A folding aircraft arm must lock itself when it is swung open and let go at the press of a thumb, even a gloved one. The lock turns on a 4 mm dowel in the moving half, which is the datum; it catches a second 4 mm dowel 23 mm inboard on the same line, and a hard landing pulls the two apart with 250 N. The halves part 12 mm inboard of the pivot. Both dowels cross slots 8.2 mm wide, whose floor is 4.7 mm inside the dowels' line; outboard, the arm's surface lies 5 mm inside that line, broken from 19 to 40 mm outboard of the pivot by a round-ended window 15 mm wide, and 13 mm outboard of the pivot stands a 5.5 mm coil spring that pushes outward with 9 N when 10.7 mm long, from a seat 7.2 mm inside the line. Dust and spray get in, and 900 are needed a year.

A sprung hook does both jobs in one piece. I mill it 8 mm thick from 7075-T6, which leaves 0.2 mm of play in the slots, then tumble and anodise it.

The hook's face is square to the pull, so 250 N doesn't lift it; it stands 0.1 mm off the dowel. The neck behind the dowel is 4.9 mm deep. Tension and bending there give about 42 MPa.

A ramp ahead of the hook rides over the dowel as the arm closes. While the arm is folded, a small nose rests on the slot's floor and keeps that ramp at the right height, so the arm snaps shut.

The tail reaches 38 mm from the pivot, so the thumb has about three times the spring's lever. At 14° the hook has risen 1.3 mm clear of the dowel and the heel is level with the arm's surface, but over the window. It dips in by 0.8 mm, until the tail's underside meets the window's inboard edge at about 15°, which ends the stroke. A blind 6.2 mm hole keeps the spring in place.

The model, in CadQuery:

```python
"""Latch. About its pivot. The hook's face is square to the pull, so that no load lifts it.
While the arm is folded, the nose rests on the slot's floor in the moving half and keeps the ramp in line with the dowel, so that the arm snaps shut."""

import math
import cadquery as cq

SLEEVE_D = 44
CHEEK_FLOOR = 22.3
LATCH_T, LATCH_Y, LATCH_PIVOT, LATCH_CATCH, DOWEL_D = 8, 27, 12, -11, 4
LATCH_ANGLE, LATCH_TAIL, LATCH_BOSS, LATCH_BACK = 14, 38, 4.2, 7.5
HOOK_PLAY = 0.1
LATCH_SAG = 0.35
SPRING_X = 25
SPRING_TOP = 30.5
SPRING_HOLE = 6.2
LEAD_IN = 0.5
sin = lambda a: math.sin(math.radians(a))
cos = lambda a: math.cos(math.radians(a))


def outline(corners):
    """A sketch from corners (u, v, radius)."""
    points = [(u, v) for u, v, _ in corners]
    face = cq.Sketch().polygon(points + points[:1])
    for u, v, r in corners:
        if r > 0:
            face = face.reset().vertices(cq.selectors.NearestToPointSelector((u, v, 0))).fillet(r)
    return face.reset()


LATCH_PLAY = 0.05

catch, r, tip = LATCH_CATCH - LATCH_PIVOT, DOWEL_D / 2, 3
face, nose = catch - r - HOOK_PLAY, (LEAD_IN - LATCH_PIVOT, LATCH_Y - CHEEK_FLOOR - LATCH_SAG)
rest = LATCH_Y - SLEEVE_D / 2  # depth of the arm's surface, with which the heel is level at LATCH_ANGLE
heel = (LATCH_TAIL * cos(LATCH_ANGLE) + rest * sin(LATCH_ANGLE), rest * cos(LATCH_ANGLE) - LATCH_TAIL * sin(LATCH_ANGLE))
profile = outline([(catch - 12, -LATCH_BACK + 1, 1), (0, -LATCH_BACK, 0), (heel[0], -LATCH_BACK - 0.5, 1), (*heel, 0), (0.5, LATCH_BOSS, 4), (*nose, 0.5),
                   (catch + r + 1, 0, 0), (catch + r + 1, -r, 1.6), (face, -r, 1.6), (face, tip, 0.5), (face - 1.5, tip, 0.5), (catch - 12, -3.5, 1)])
profile = profile.circle((DOWEL_D + LATCH_PLAY) / 2, mode="s")

spring_hole = (
    cq.Workplane("XZ", origin=(SPRING_X - LATCH_PIVOT, LATCH_Y, 0))
    .circle(SPRING_HOLE / 2)
    .extrude(SPRING_TOP)
)

result = cq.Workplane("XY").placeSketch(profile).extrude(LATCH_T / 2, both=True).cut(spring_hole)
```
